A 54 mm steel roll in a sheet-rolling machine needs a shaft end at its driven side, where a socket 30 mm H7 and 48 mm deep is ready for it. Measured outward from the roll's end face, a plain bearing block with a 25 mm bore, chamfered 0.5 mm, reaches from 8 to 60 mm, and a gear with an 18 mm bore, 23 mm long, follows at 60.3 mm, driven by a 6 × 6 × 20 mm key and kept on by an M6 bolt with a 30 mm washer. The sheet alone makes the block push with 3.4 kN at 34 mm while the shaft turns, the roll at times hangs from this end alone and bends it with 100 N m, the gear brings up to 66 N m through 20° teeth centred at 75.8 mm on a 45 mm pitch circle, and the yearly need is 600.

Torque has to pass from a key into the roll, through a shaft that also bends. I turn it from 42CrMo4, mill the keyway and grind the running and fitting diameters.

A 30.05 mm spigot, 45 mm long, is pressed into the socket. At its loosest, 0.014 mm tight, it still carries about 210 N m at a friction of 0.1, so no pin or key is needed there.

A 37.5 mm shoulder, 7.7 mm long, seats against the roll and leaves 0.3 mm to the block. The 24.97 mm journal is 52.6 mm long, which gives the block end play on both sides. Bending is worst where it meets the shoulder: 100 N m, or 65 MPa, with the roll hanging free, and up to 220 N m, or 144 MPa, as it turns under load. Of this, the sheet brings 3.4 kN × 26.3 mm = 89 N m. The gear's tooth force, 66 N m / 22.5 mm / cos 20° = 3.1 kN, acts 41.8 mm beyond the block's middle and adds up to 130 N m.

A sharp corner there would raise the 144 MPa nearly threefold, to about 400 MPa, and that is all that quenched and tempered 42CrMo4 bears in lasting rotation. I give it a 0.5 mm radius, which brings the peak down to about 320 MPa and clears the block's chamfer.

The gear seat is 17.98 mm in diameter and 22.7 mm long. It is 0.3 mm shorter than the gear, so the washer clamps the gear and not the shaft.

CAD program (CadQuery, mm):

```python
"""Pivot journal, along Z from its pressed-in end; the roll's end face is at z = 45."""

import cadquery as cq

END_GAP = 8  # from roll to frame
JOURNAL_D = 25
TOP_SPIGOT_D = 30
SPIGOT_L = 45
SPIGOT_PRESS = 0.05  # s6 spigots in H7 sockets: the fit alone holds a journal and drives its roll
RUN = 0.06
FLOAT = 0.3
EDGE = 0.5
FRAME_T = 52
SHOULDER_D = 37.5
ROOT_R = 0.5  # between journal and shoulder, where bending is worst; it clears the block's chamfer
GEAR_FACE = 15
GEAR_HUB = 8
GEAR_BORE = 18
KEY_W = 6
KEY_L = 20
KEY_SHAFT = 3.5
END_M = 6
END_TAP = 19
END_DRILL = 22
GEAR_L = GEAR_FACE + GEAR_HUB


def stepped(*steps, edge=EDGE):
    """The half section (radius, z) of a shaft from z = 0 with steps of (diameter, length), its ends chamfered."""
    points, z = [], 0
    for d, length in steps:
        points += [(d / 2, z), (d / 2, z + length)]
        z += length
    first, last = steps[0][0] / 2, steps[-1][0] / 2
    return [(first - edge, 0), (first, edge), *points[1:-1], (last, z - edge), (last - edge, z)]


def turned(section):
    return (
        cq.Workplane("XZ")
        .polyline([(0, section[0][1]), *section, (0, section[-1][1])])
        .close()
        .revolve(360, (0, 0), (0, 1))
    )


TOP_SPIGOT = (TOP_SPIGOT_D + SPIGOT_PRESS, SPIGOT_L)
SEAT = GEAR_BORE - 0.02  # a sliding fit in the gears
PIVOT_JOURNAL = [TOP_SPIGOT, (SHOULDER_D, END_GAP - FLOAT), (JOURNAL_D - RUN / 2, FRAME_T + 2 * FLOAT), (SEAT, GEAR_L - FLOAT)]
CENTRE_D = 8  # centre holes, 60 degrees


def length(steps):
    return sum(step[1] for step in steps)


def key_places(steps):
    """The middle of each gear along a shaft's last step."""
    start = length(steps[:-1])
    return [start + (k + 0.5) * GEAR_L for k in range(round(steps[-1][1] / GEAR_L))]


steps = PIVOT_JOURNAL
root, reach = length(steps[:2]), JOURNAL_D / 2 + ROOT_R  # a box round the journal's root, inside the shoulder's rim

shaft = (
    turned(stepped(*steps))
    .edges(cq.selectors.BoxSelector((-reach, -reach, root - ROOT_R), (reach, reach, root + ROOT_R), boundingbox=True))
    .fillet(ROOT_R)
    .faces(">Z").workplane(origin=(0, 0, 0))
    .hole(END_M - 1, END_DRILL)
    .faces(">Z").workplane(origin=(0, 0, 0))
    .cskHole(END_M, CENTRE_D, 60, END_TAP)
)

keyway = (
    cq.Workplane("YZ", origin=(GEAR_BORE / 2 - KEY_SHAFT, 0, 0))
    .pushPoints([(0, z) for z in key_places(steps)])
    .slot2D(KEY_L, KEY_W, 90)
    .extrude(KEY_SHAFT)
)

result = shaft.cut(keyway)
```
